A toothed belt links a gearmotor to a conveyor's roller, on the outside of a motor plate. A cover closes it from the front and round the edge; this part closes the rear, where the motor plate is too small to do so. Datum: midway between the two shafts, on the plate's outer face, x toward the roller's shaft, seen from outside.

- Shafts: Ø12, at (±87.5, 0).
- The cover's rim follows a radius of 50 round both shafts and starts 4 above the plate.
- The gearmotor at -87.5 is held by M6 screws, three of them inside the rim: (-122.3, 17.3), (-91.2, -38.7) and (-2.0, 10.9).
- To tighten the belt, motor and screws shift up to 3 either way along x.
- Fingers must be kept out. No load but knocks.

200 a year.

The gearmotor's three screws inside the rim can hold this part, so it needs no fixings of its own. It is a flat sheet, laser cut from 1.5 mm DC01 and powder coated.

The outline is the same as the rim's: 275 × 100 mm with ends of radius 50. At 1.5 mm thick it leaves a gap of 2.5 mm under the rim, too small for a finger, and the two do not rub when the motor is shifted.

Because the screws pass through it in Ø6.6 holes, the sheet moves with the motor. The roller's shaft stays where it is, so its hole has to allow for that: Ø20 round a Ø12 shaft leaves 4 mm, and 1 mm remains after a shift of 3. The motor's end has the same hole. The outermost screw hole keeps nearly 8 mm of sheet to the edge.

The model, in FreeCAD:

```python
"""Guard back."""

import math
import FreeCAD as App
import Part
from FreeCAD import Vector

CLEAR = {2: 2.4, 2.5: 2.9, 3: 3.4, 4: 4.5, 5: 5.5, 6: 6.6, 8: 9, 12: 13.5, 16: 17.5}
SKIN = 1.5
RAIL_Z = 808
ROLLER = dict(z=RAIL_Z, drive=500, journal=12)
DRIVE = dict(y=415, z=655, slide=6, bolts=((-32, -22), (32, -22), (32, 80), (-32, 80)))
DRIVE_SPAN = math.hypot(ROLLER["drive"] - DRIVE["y"], ROLLER["z"] - DRIVE["z"])
DRIVE_SLANT = math.degrees(math.atan2(ROLLER["z"] - DRIVE["z"], ROLLER["drive"] - DRIVE["y"]))
GUARD = dict(radius=50)


def polar(radius, angle):
    return radius * math.cos(math.radians(angle)), radius * math.sin(math.radians(angle))


def holes(points, d, depth):
    return [Part.makeCylinder(d / 2, depth + 2, Vector(x, y, -1)) for x, y in points]


GUARD_PLANE = App.Placement(
    Vector(0, (ROLLER["drive"] + DRIVE["y"]) / 2, (ROLLER["z"] + DRIVE["z"]) / 2),
    App.Rotation(Vector(0, *polar(1, DRIVE_SLANT)), Vector(0, *polar(1, DRIVE_SLANT + 90)), Vector(1, 0, 0), "ZXY"),
)


def make_guard_face():
    x, r = DRIVE_SPAN / 2, GUARD["radius"]
    outline = Part.Wire([
        Part.LineSegment(Vector(-x, -r, 0), Vector(x, -r, 0)).toShape(),
        Part.Arc(Vector(x, -r, 0), Vector(x + r, 0, 0), Vector(x, r, 0)).toShape(),
        Part.LineSegment(Vector(x, r, 0), Vector(-x, r, 0)).toShape(),
        Part.Arc(Vector(-x, r, 0), Vector(-x - r, 0, 0), Vector(-x, -r, 0)).toShape(),
    ])
    return Part.Face(outline).extrude(Vector(0, 0, SKIN))


def guard_back_screws():
    """The gearmotor's screws that lie under the guard."""
    to_local = GUARD_PLANE.inverse()
    seen = [to_local.multVec(Vector(0, DRIVE["y"] + y, DRIVE["z"] + z)) for y, z in DRIVE["bolts"]]
    return [(spot.x, spot.y) for spot in seen if abs(spot.y) < GUARD["radius"]]


back = make_guard_face()
back = back.cut(holes([(side * DRIVE_SPAN / 2, 0) for side in (1, -1)], ROLLER["journal"] + DRIVE["slide"] + 2, SKIN))
back = back.cut(holes(guard_back_screws(), CLEAR[6], SKIN))

result = back
Part.show(result)
```
